We need the top plate of a two-wheeled toy robot, 10,000 a year. Take the middle of the axle as datum, x to the side, y to the rear.

It rests on four M3 pillars at x ±37.5, y −20 and 55. The controller stands above it on four M2.5 posts at x ±24, y −15.5 and 26.5; a child's hand can put 10 N on each. A cable clip takes an M2 screw at 30, 48.5.

A battery box slides in underneath from the rear. Its sprung barb, 8 mm wide, rises 0.8 mm above the plate's underside, and its rear face must catch at y 54.3.

Ready-made leads come up from below: a plug of 11.8 × 4.5 at 27.7, 37.5, and one of 9.8 × 4.5 whose wires arrive at y 39.5 from x −29 on one side and x 18 on the other. The child should see the wiring underneath.

The wiring has to show and the plate has only holes to offer, so it is 3 mm clear acrylic, laser-cut to 86 × 84.5 mm.

The battery latch gets a window of 12 × 6.5. Its rear edge lies at y 54.3 and does the holding, with 5.7 mm of plate behind it. The extra width leaves the 8 mm barb 2 mm free on each side.

The larger plug passes a slot of 15 × 5.6. The other lead has wires from both sides of the car, so one slot of 51 × 6 spans both places and lets the plug through as well.

With the small hooked slot, these make y 41 the weak line, with about 24 mm of plate left. The posts' 40 N puts 13.6 N on the rear pillars, 14 mm away: 190 / 36 = 5 MPa, which is little for acrylic.

Two slots of 9 × 3 near the sides complete the pattern.

The part in FreeCAD (millimetres):

```python
"""Upper deck."""

import math
import FreeCAD as App
import Part
from FreeCAD import Vector

SIDES = (1, -1)
M2_CLEAR, M25_CLEAR, M3_CLEAR = 2.4, 2.8, 3.4
DECK_T = 3
DECK_W = 86
DECK_R = 2.5
UPPER_FRONT = -24.5
DECK_REAR = 60
STANDOFF_X = 37.5
STANDOFF_YS = (-20, 55)
STANDOFFS = [(s * STANDOFF_X, y) for y in STANDOFF_YS for s in SIDES]
HARNESS_SLOT, HARNESS_SLOT_SIZE = (27.7, 37.5), (15, 5.6)
LEAD_SLOT, LEAD_SLOT_SIZE = (-5, 39.5), (51, 6)
TIE_SLOT = (30.5, -9)
HOOK_SLOT = [(32.5, 42), (37, 42), (37, 36)]
CLIP_AT = (30, 48.5)
BOX_FRONT = -16
LATCH_CATCH = 70.3
LATCH_WINDOW = (12, 6.5)
CONTROL_Y = 5.5
CONTROL_HOLES = [(sx * 24, sy * 21) for sy in SIDES for sx in SIDES]


def rounded_box(x, y, length, width, radius):
    """Box centred on x, y with its upright edges rounded."""
    box = Part.makeBox(length, width, DECK_T, Vector(x - length / 2, y - width / 2, 0))
    return box.makeFillet(radius, [e for e in box.Edges if e.BoundBox.ZLength > DECK_T / 2])


def hole(x, y, diameter):
    return Part.makeCylinder(diameter / 2, DECK_T, Vector(x, y, 0))


def prism(edges):
    return Part.Face(Part.Wire(edges)).extrude(Vector(0, 0, DECK_T))


def line(a, b):
    return Part.LineSegment(a, b).toShape()


def arc(a, b, c):
    return Part.Arc(a, b, c).toShape()


def slot(x, y, length, width, rotation=0):
    """Slot of the given overall length, centred on x, y."""
    r = width / 2
    h = length / 2 - r
    body = prism([
        line(Vector(-h, -r, 0), Vector(h, -r, 0)),
        arc(Vector(h, -r, 0), Vector(h + r, 0, 0), Vector(h, r, 0)),
        line(Vector(h, r, 0), Vector(-h, r, 0)),
        arc(Vector(-h, r, 0), Vector(-h - r, 0, 0), Vector(-h, -r, 0)),
    ])
    body.Placement = App.Placement(Vector(x, y, 0), App.Rotation(Vector(0, 0, 1), rotation))
    return body


def hook_slot(width):
    """L-shaped slot, round at both ends and around the outside of its corner."""
    r = width / 2
    d = r * math.sqrt(0.5)
    a, b, c = [Vector(x + 1, y, 0) for x, y in HOOK_SLOT]
    inner = b + Vector(-r, -r, 0)
    return prism([
        line(a + Vector(0, r, 0), b + Vector(0, r, 0)),
        arc(b + Vector(0, r, 0), b + Vector(d, d, 0), b + Vector(r, 0, 0)),
        line(b + Vector(r, 0, 0), c + Vector(r, 0, 0)),
        arc(c + Vector(r, 0, 0), c + Vector(0, -r, 0), c + Vector(-r, 0, 0)),
        line(c + Vector(-r, 0, 0), inner),
        line(inner, a + Vector(0, -r, 0)),
        arc(a + Vector(0, -r, 0), a + Vector(-r, 0, 0), a + Vector(0, r, 0)),
    ])


deck = rounded_box(0, (UPPER_FRONT + DECK_REAR) / 2, DECK_W, DECK_REAR - UPPER_FRONT, DECK_R)

cuts = [hole(x, y, M3_CLEAR) for x, y in STANDOFFS]
cuts += [hole(x, CONTROL_Y + y, M25_CLEAR) for x, y in CONTROL_HOLES]
cuts.append(hole(*CLIP_AT, M2_CLEAR))
cuts.append(slot(*HARNESS_SLOT, *HARNESS_SLOT_SIZE, rotation=90))
cuts.append(slot(*LEAD_SLOT, *LEAD_SLOT_SIZE))
cuts.append(rounded_box(0, BOX_FRONT + LATCH_CATCH - LATCH_WINDOW[1] / 2, *LATCH_WINDOW, 1))
cuts += [slot(s * TIE_SLOT[0], TIE_SLOT[1], 9, 3, rotation=90) for s in SIDES]
cuts.append(hook_slot(2.2))

result = deck.cut(cuts)
Part.show(result)
```
